Cooling air for a 2.25 kW resistor enters its outdoor cabinet through the floor, which needs at least 0.12 m² of opening and must stop a 12.5 mm ball. Taking the cabinet's centre as datum, with x toward the rear, the floor lies under a galvanised frame whose outer faces are at x ±461 and y ±571 mm, whose rails cover everything beyond x ±411 and y ±521 mm, and which offers 11 mm holes for M8 at (±433, ±220) and (±220, ±543); castor pads fill the corners beyond x ±311 and y ±475 mm. An M16 cable gland with a nut 25 mm across corners sits at (-185, -483), a cable clip hangs from a 5 mm stud at (-280, -538) directly beneath a rail, and 120 floors are needed a year.

The floor is mostly an air inlet, so I fill the space between the rails with slots and leave the rest plain. Nine columns of 21 slots, each 70 x 10 mm, give 189 x 700 = 132,000 mm², or 0.13 m². A width of 10 mm stops the 12.5 mm ball. The slots end at x ±395 and y ±405 mm, so the rails round the edge cover none, and the gland's nut has flat sheet all round.

The outline is 912 x 1132 mm, 5 mm inside the frame's faces, which keeps its edges off the wall panels. Each corner is cut away to leave 6 mm to the castor pad. The eight M8 holes are 9 mm, the gland's is 16.3 mm. The clip's hole is 5 mm, for a stud set flush, since a rail lies on top of it.

Galvanised sheet 2 mm thick is enough in this sheltered place, and it puts zinc against the frame's zinc. A turret press punches all the holes.

The part in FreeCAD (millimetres):

```python
"""Floor screen."""

import FreeCAD as App
import Part
from FreeCAD import Vector

FRAME_X, FRAME_Y = 461, 571  # half sizes over the posts
GAUGE = 28
RAIL_HOLE_AT = 220
M8_HOLE = 9
PAD_L = 150
PAD_W = 96
T = 2
FLOOR_SLOT, FLOOR_GRID = (70, 10), (90, 40, 9, 21)  # slots keep out a 12.5 ball
FLOOR_GLAND, GLAND_HOLE = (-185, -483), 16.3  # gland hole M16
CLIP_AT = (-280, -538)
CLINCH_HOLE = 5
CORNERS = [(-1, -1), (1, -1), (1, 1), (-1, 1)]


def four(across, along):
    return [(a * across / 2, b * along / 2) for a, b in CORNERS]


FLOOR_BOLTS = four(2 * (FRAME_X - GAUGE), 2 * RAIL_HOLE_AT) + four(2 * RAIL_HOLE_AT, 2 * (FRAME_Y - GAUGE))
FLOOR_EDGE, FLOOR_NOTCH = (FRAME_X - 5, FRAME_Y - 5), (FRAME_X - PAD_L - 6, FRAME_Y - PAD_W - 6)


def block(length, width, height, x=0, y=0, z=0):
    return Part.makeBox(length, width, height, Vector(x - length / 2, y - width / 2, z))


def hole(diameter, at):
    return Part.makeCylinder(diameter / 2, T + 2, Vector(at[0], at[1], -1))


screen = block(2 * FLOOR_EDGE[0], 2 * FLOOR_NOTCH[1], T)
screen = screen.fuse(block(2 * FLOOR_NOTCH[0], 2 * FLOOR_EDGE[1], T)).removeSplitter()

step_x, step_y, count_x, count_y = FLOOR_GRID
cutters = [
    block(*FLOOR_SLOT, T + 2, (i - (count_x - 1) / 2) * step_x, (j - (count_y - 1) / 2) * step_y, -1)
    for i in range(count_x)
    for j in range(count_y)
]
cutters += [hole(M8_HOLE, at) for at in FLOOR_BOLTS]
cutters.append(hole(GLAND_HOLE, FLOOR_GLAND))
cutters.append(hole(CLINCH_HOLE, CLIP_AT))

result = screen.cut(cutters)
Part.show(result)
```
